Please draw the rear half of the cover round a robot arm's base drive. Datum: the vertical base axis and the top of the base plate; x right, y rearward. The front half meets it at y = 0.

The plate is 6 mm thick and runs from x −126 to 103 and back to y 132, with 37 mm corners. Two M3 threads enter its rear edge at x ±31, 3 mm below the top. Inside, a reducer flange of 84 mm diameter reaches 70 mm up with its screws, and its 64 mm body rises on through the cover.

The arm's turntable passes overhead at 78 mm. A counterweight sweeps everything outside 180 mm radius, from 3 mm up; its bolts, at 190 mm radius, hang 12 mm lower. Rain and spray, no load, 24 a year, no moulds.

Between the reducer's screws at 70 mm and the turntable at 78 mm there are only 8 mm. The cover's top is at 74 mm with a 2.4 mm wall, so it clears both.

At 24 a year without moulds, a hollow shape with bosses suits PA12 printed from powder, then painted. Nothing loads it, so 2.4 mm is enough.

In plan the whole cover runs from x −135 to 112 and back to y 141, with 45 mm corners. The far left corner comes closest to the counterweight. The walls lean in by 5°, so where the sweep begins that corner is about 175 mm from the axis, 5 mm clear. The top edge is rounded to 12 mm and sheds water.

The skirt hangs to 20 mm below the plate's top, past its edge, so drips fall clear. Two 10 mm bosses bear on the plate's edge, with the screw heads sunk in the wall. A 67 mm opening, half in each cover, passes the reducer's body. The cut stands 0.2 mm back from y = 0, so the halves never jam.

The top is flat, so left open, the 1.5 mm gap round the reducer's body and the 0.4 mm seam between the halves would let rain in on the drive. A closed-cell foam tape, 5 mm wide and 2 mm thick, is wound round the body from 70 to 75 mm up, above the screws and 3 mm below the turntable. The opening squeezes it by a quarter. A bead of non-setting sealant, laid along the whole cut edge before the halves meet, closes the seam and still lets them come apart.

The model, in FreeCAD:

```python
"""Rear cowl. The base axis is x = y = 0, and the base plate's top lies at z = 765."""

import math

import FreeCAD as App
import Part
from FreeCAD import Vector

BASE_Y = -498
BASE_PLATE_Z, BASE_PLATE_T, BASE_PLATE = 759, 6, (-126, 103, -564, -366)
COWL, COWL_Z, COWL_R, COWL_EDGE, COWL_TAPER, COWL_SCREW_X = (-135, 112, -573, -357), (745, 839), 45, 12, 5, 31
WALL = 2.4
BOSS_D = 10
REDUCERS = {
    20: dict(od=95, ft=8, pcd=84, n=12, m=3, body=74, depth=25.5, out=19, low=32.5, bore=21, shaft=26, outd=62, opcd=46, on=8, om=4, deep=6, ind=34, ipcd=26),
    17: dict(od=84, ft=7, pcd=74, n=12, m=3, body=64, depth=28.5, out=20, low=35.5, bore=19, shaft=24, outd=54, opcd=40, on=12, om=3, deep=4.5, ind=32, ipcd=25.5),
    11: dict(od=58, ft=5, pcd=50, n=4, m=2.5, body=42, depth=18, out=15, low=26, bore=10, shaft=14, outd=35, opcd=26, on=4, om=2.5, deep=5, ind=14, ipcd=0)}
CLEAR = {1.6: 1.8, 2: 2.4, 2.5: 2.9, 3: 3.4, 4: 4.5, 5: 5.5, 6: 6.6, 8: 9, 10: 11}
Y, Z = Vector(0, 1, 0), Vector(0, 0, 1)
SIDES = (-1, 1)


def block(x0, x1, y0, y1, z0, z1):
    return Part.makeBox(abs(x1 - x0), abs(y1 - y0), abs(z1 - z0), Vector(min(x0, x1), min(y0, y1), min(z0, z1)))


def rounded_rectangle(x0, x1, y0, y1, r, z):
    return Part.Wire([
        Part.makeLine(Vector(x0 + r, y0, z), Vector(x1 - r, y0, z)),
        Part.makeCircle(r, Vector(x1 - r, y0 + r, z), Z, 270, 360),
        Part.makeLine(Vector(x1, y0 + r, z), Vector(x1, y1 - r, z)),
        Part.makeCircle(r, Vector(x1 - r, y1 - r, z), Z, 0, 90),
        Part.makeLine(Vector(x1 - r, y1, z), Vector(x0 + r, y1, z)),
        Part.makeCircle(r, Vector(x0 + r, y1 - r, z), Z, 90, 180),
        Part.makeLine(Vector(x0, y1 - r, z), Vector(x0, y0 + r, z)),
        Part.makeCircle(r, Vector(x0 + r, y0 + r, z), Z, 180, 270)])


COWL_SCREW_Z = BASE_PLATE_Z + BASE_PLATE_T / 2


def cowl_body(wall):
    x0, x1, y0, y1 = COWL
    bottom, top = COWL_Z[0], COWL_Z[1] - wall
    profiles = []
    for z in (bottom, top):
        inset = wall + (z - bottom) * math.tan(math.radians(COWL_TAPER))
        profiles.append(rounded_rectangle(x0 + inset, x1 - inset, y0 - BASE_Y + inset, y1 - BASE_Y - inset, COWL_R - inset, z))
    body = Part.makeLoft(profiles, True, True)
    return body.makeFillet(COWL_EDGE - wall, [e for e in body.Edges if e.CenterOfMass.z > top - 0.1])


way = 1

edge = BASE_PLATE[2 if way < 0 else 3] - BASE_Y
screws = [Vector(side * COWL_SCREW_X, edge, COWL_SCREW_Z) for side in SIDES]
out = Y * way

cover = cowl_body(0).cut(cowl_body(WALL))
cover = cover.fuse([Part.makeCylinder(BOSS_D / 2, 6, p, out) for p in screws]).removeSplitter()
# closes on 2 mm foam tape round the reducer's body
cover = cover.cut(Part.makeCylinder((REDUCERS[17]["body"] + 3) / 2, 10, Vector(0, 0, COWL_Z[1] - 10)))
for p in screws:
    cover = cover.cut(Part.makeCylinder(CLEAR[3] / 2, 12, p, out))
    cover = cover.cut(Part.makeCylinder(6.4 / 2, 7, p + out * 5, out))
cover = cover.cut(block(-200, 200, way * 0.2, -way * 200, *COWL_Z))  # the seam is filled with non-setting sealant

result = cover.removeSplitter()
Part.show(result)
```
